Six rods of a delta robot meet at this part, which carries the tool's rotary drive. Datum: the vertical axis, at the height of the rods' ball joints.

The ball studs come in three opposed pairs, at 0, 120 and 240 degrees. Each pair shares a level line at 50 mm from the axis, square to the radius, with collars seated 48 mm apart. A stud has a 10 mm collar, a 6.5 mm pilot 5 mm long, then an M6 thread ending 16 mm deep.

The drive's housing drops in from above. It has a 50 mm pilot and a 66 mm flange that rests at the datum height. Three M3 countersunk screws hold it from below on a 30 mm radius, at 20, 140 and 260 degrees. Three more M3 screws pass through at 0, 120 and 240.

Each rod pushes or pulls up to 450 N. Every gram is accelerated at 3.5 g. 300 a year.

Weight counts here, so the body is a plate only 8 mm thick, milled from 6061. It thickens just where the studs need it, into three round bars 10 mm across and 48 mm long.

The plate bends most if both rods of a pair push straight down and it hangs from the lobe's two screws, on average 21 mm in from the studs' line. Their holes leave 41.2 mm of the lobe's 48: 900 x 21 / (41.2 x 8² / 6) = 43 MPa. The edges of the holes see about twice as much, 86 MPa, which is under the fatigue strength of 6061, about 97 MPa. A 5 mm plate would save 35 g, but at 110 MPa it would be over that strength even away from the holes' edges. The plate is still to be tested at full load.

The bars are centred on the datum height, and the plate's top lies at that height too, so the flange rests on it directly. Underneath, the plate reaches 3 mm lower than the bars. A 50 mm bore centres the housing.

The drive's designer is asked for countersunk screws 12 mm long instead of 10, which get 4 mm of thread in the flange. The spacers under the heads of the three through screws are to be 5 mm instead of 8, so that these screws stay 25 mm long and reach as far as before.

Each bar gets a reamed pilot bore and a deeper thread from both ends, made in a jig so that the pairs line up. The three lobes meet the round middle with 4 mm fillets.

The model, in FreeCAD:

```python
"""Platform."""

import math
import FreeCAD as App
import Part
from FreeCAD import Vector

LEGS = (0, 120, 240)
PLATFORM_R = 50
ARM_W = 48
STUD_PILOT_D = 6.5
STUD_PILOT_L = 5
STUD_SINK_D = 7.2
STUD_M = 6
STUD_THREAD_L = 9
STUD_RELIEF_L = 2
PLATE_T, PLATE_R, PLATE_CORNER = 8, 33, 4  # at 5 thick the rods' forces would tire it at the screws
BAR_D = 10
NOSE_D = 50
POST_R = 30
NOSE_SCREW_TURN, SINK_D = 20, 6.8  # countersunk for ISO 10642 M3 screws from below
LEAD_IN = 0.5
PITCH = {3: 0.5, 4: 0.7, 5: 0.8, 6: 1, 10: 1.5}
CLEAR = {3: 3.4, 4: 4.5, 5: 5.5, 6: 6.6}
UP, DOWN = Vector(0, 0, 1), Vector(0, 0, -1)


def polar(r, turn, z=0):
    return Vector(r * math.cos(math.radians(turn)), r * math.sin(math.radians(turn)), z)


def ring_of(r, count, start=0, z=0):
    return [polar(r, start + 360 * k / count, z) for k in range(count)]


def bore(at, along, d, depth):
    return Part.makeCylinder(d / 2, depth, at, along)


def sink(at, along, d):
    return Part.makeCone(d / 2, 0.5, d / 2 - 0.5, at, along)


def tapped(at, along, m, thread):
    """The core hole, three pitches deeper than the thread, and the thread."""
    return [bore(at, along, m - PITCH[m], thread + 3 * PITCH[m]), bore(at, along, m, thread)]


def round_the_base(shapes):
    return [s.rotated(Vector(0, 0, 0), UP, turn) for turn in LEGS for s in shapes]


def stud_seats(x, z):
    """A thread and a reamed pilot bore from each side of a bar that lies along y."""
    seats = []
    for side in (-1, 1):
        at, along = Vector(x, side * ARM_W / 2, z), Vector(0, -side, 0)
        seats += tapped(at, along, STUD_M, STUD_PILOT_L + STUD_RELIEF_L + STUD_THREAD_L + 2)
        seats.append(bore(at, along, STUD_PILOT_D, STUD_PILOT_L + 0.5))
        seats.append(sink(at, along, STUD_SINK_D))
    return seats


def platform_outline(reach=PLATFORM_R):
    """A disc with three arms, with rounded inner corners where they meet."""
    half = ARM_W / 2
    corner_y = half + PLATE_CORNER
    corner_x = math.sqrt((PLATE_R + PLATE_CORNER) ** 2 - corner_y ** 2)

    def corner(side):
        """Points on the disc, halfway round the corner and on the arm."""
        centre = Vector(corner_x, side * corner_y, 0)
        on_disc = centre * (PLATE_R / (PLATE_R + PLATE_CORNER))
        on_arm = Vector(corner_x, side * half, 0)
        middle = (on_disc - centre) + (on_arm - centre)
        return on_disc, centre + middle * (PLATE_CORNER / middle.Length), on_arm

    disc_1, mid_1, arm_1 = corner(-1)
    disc_2, mid_2, arm_2 = corner(1)
    tip_1, tip_2 = Vector(reach, -half, 0), Vector(reach, half, 0)
    next_disc = App.Rotation(UP, 120).multVec(disc_1)
    edges = [
        Part.Arc(disc_1, mid_1, arm_1).toShape(),
        Part.LineSegment(arm_1, tip_1).toShape(),
        Part.LineSegment(tip_1, tip_2).toShape(),
        Part.LineSegment(tip_2, arm_2).toShape(),
        Part.Arc(arm_2, mid_2, disc_2).toShape(),
        Part.Arc(disc_2, polar(PLATE_R, 60), next_disc).toShape(),
    ]
    return Part.Face(Part.Wire(round_the_base(edges)))


POSTS = ring_of(POST_R, 3)
NOSE_SCREWS = ring_of(POST_R, 3, NOSE_SCREW_TURN, -PLATE_T)
BAR_BORES = round_the_base(stud_seats(PLATFORM_R, 0))
PLATE_BORES = [bore(p, DOWN, CLEAR[3], PLATE_T) for p in POSTS]
PLATE_BORES += [bore(p, UP, CLEAR[3], PLATE_T) for p in NOSE_SCREWS]
PLATE_BORES += [sink(p, UP, SINK_D) for p in NOSE_SCREWS]

platform = platform_outline().extrude(UP * PLATE_T).translated(DOWN * PLATE_T)
bar = Part.makeCylinder(BAR_D / 2, ARM_W, Vector(PLATFORM_R, -ARM_W / 2, 0), Vector(0, 1, 0))
platform = platform.multiFuse(round_the_base([bar])).removeSplitter()

nose = Part.makeCylinder(NOSE_D / 2, PLATE_T, Vector(0, 0, -PLATE_T))
lead_in = Part.makeCone(NOSE_D / 2, NOSE_D / 2 + LEAD_IN, LEAD_IN, Vector(0, 0, -LEAD_IN))
for cutter in [nose, lead_in] + BAR_BORES + PLATE_BORES:
    platform = platform.cut(cutter)

result = platform.removeSplitter()
Part.show(result)
```
